A flat-topped plastic box on a spraying drone holds bare 52 V bars that can feed 585 A, and needs a removable cover, 300 a year. The rim is 172 × 88 mm outside with 4 mm corners; from its centre, holes for 2.9 mm tapping screws lie at x 0 and ±80.5 mm, y ±40 mm, and a soft foam gasket, 3 mm thick and to be pressed to 2 mm, covers the rim. The highest live terminal ends 1.4 mm below the rim, rinsing water falls on the cover every day, and a loose terminal could become hot enough to start a fire.

Fire and short circuits rule out metal and ordinary plastics. I choose flame-retardant polycarbonate, which insulates and takes a knock without cracking.

A flat sheet is enough. Once the foam is pressed to 2 mm, the underside stands 1.4 + 2 = 3.4 mm above the highest live terminal, so no raised middle is needed. The sheet is cut and drilled on a router, since a laser chars polycarbonate of this thickness; at 300 a year that needs no mould or die.

It follows the rim, 172 × 88 mm with 4 mm corners, so it covers the whole gasket and leaves no ledge for water. It is 2 mm thick and has six 3.2 mm holes, which pass the 2.9 mm screws with a little play. The pair at mid-length halves the long side's span to 80.5 mm, so the lid bows less between screws against the foam. Whether it stays tight under a hose has to be tested.

The part in CadQuery (millimetres):

```python
"""Bus lid. The rim's centre is at x = 0, y = 317, and the lid's underside at z = 0."""

import cadquery as cq

BOX_X = 86
BOX_Y = (273, 361)
LID_T = 2
LID_SCREWS = [(x, y) for x in (80.5, 0, -80.5) for y in (BOX_Y[0] + 4, BOX_Y[1] - 4)]

lid = (
    cq.Workplane("XY")
    .center(0, sum(BOX_Y) / 2)
    .rect(2 * BOX_X, BOX_Y[1] - BOX_Y[0])
    .extrude(LID_T)
    .edges("|Z")
    .fillet(4)
    .faces(">Z")
    .workplane(origin=(0, 0, 0))
    .pushPoints(LID_SCREWS)
    .hole(3.2)
)

result = lid
```
